The head arm of a disk drive swings on two ball bearings, and this is the fixed shaft inside them. It must stand square and stay put, since any lean moves the head off its track.

Heights are from the housing's seat, a flat boss 9 mm across. In the boss is a 4.00 mm bore, 2 mm deep, with an M3 thread below it to 6.3 mm depth. The bearings are 5 x 9 x 3 mm and stand at 1 to 4 and 5 to 8 mm. Their inner rings are 6.3 mm across and are bonded on; the outer rings start at 6.4 mm and turn, together with all that surrounds them. The lid rests on the shaft's top at 8.6 mm, with an M2.5 screw.

In a shock the arm pushes sideways with about 30 N. Preload is 4 N. Clean air, 5 to 55 °C; 2,000,000 a year.

All the steps lie on one axis, so the shaft is cold-headed from 304 stainless in two blows with a rolled M3 stud. Pilot, seat, shoulder and journal are then ground in one holding, which keeps them square and in line.

The 3.99 mm pilot centres it in the bore and the 8 mm seat squares it on the boss. The stud reaches 5.5 mm down and gets 3.5 mm of thread.

A 6.2 mm collar lifts the lower bearing to 1 mm. It is smaller than the inner ring, so it touches nothing that turns; the seat below stays 0.3 mm clear. The journal is 4.98 mm, which leaves 0.02 mm for the bond.

Even without the lid's help, 30 N at 3.5 mm above the collar bends the journal to only 9 MPa. The top has a 4.7 mm deep M2.5 thread and a driver slot.

The part in CadQuery (millimetres):

```python
"""Pivot shaft."""

import cadquery as cq

COVER_T = 0.6
SOCKET_Z = 17.9
COVER_SCREW = 2.5
CHAMFER = 0.15
GLUE = 0.02  # play of a bonded round seat
BOSS_TOP = 8.7
SHAFT_D, SHAFT_SEAT, SHAFT_COLLAR, SHAFT_SLOT, SHAFT_THREAD = 5, (8, 0.7), (6.2, 1), (0.8, 0.6), 4.7
PILOT_D = 4
PILOT_L = 1.2
PILOT_PLAY = 0.01
STUD_D = 3
STUD_L = 5.5
SHAFT_H = SOCKET_Z - COVER_T - BOSS_TOP

# carries two MR95 bearings
shaft = cq.Workplane("XY").circle((SHAFT_D - GLUE) / 2).extrude(SHAFT_H).faces(">Z").edges().chamfer(CHAMFER)
for d, high in (SHAFT_SEAT, SHAFT_COLLAR):
    shaft = shaft.union(cq.Workplane("XY").circle(d / 2).extrude(high))
shaft = shaft.union(cq.Workplane("XY").circle((PILOT_D - PILOT_PLAY) / 2).extrude(-PILOT_L))
shaft = shaft.union(cq.Workplane("XY").circle(STUD_D / 2).extrude(-STUD_L))

top = cq.Workplane("XY", origin=(0, 0, SHAFT_H))
shaft = (
    shaft.cut(top.circle(COVER_SCREW / 2).extrude(-SHAFT_THREAD))
    .cut(top.circle(1.025).extrude(-(SHAFT_THREAD + 0.7)))
    .cut(top.rect(2 * SHAFT_D, SHAFT_SLOT[0]).extrude(-SHAFT_SLOT[1]))
)

result = shaft
```
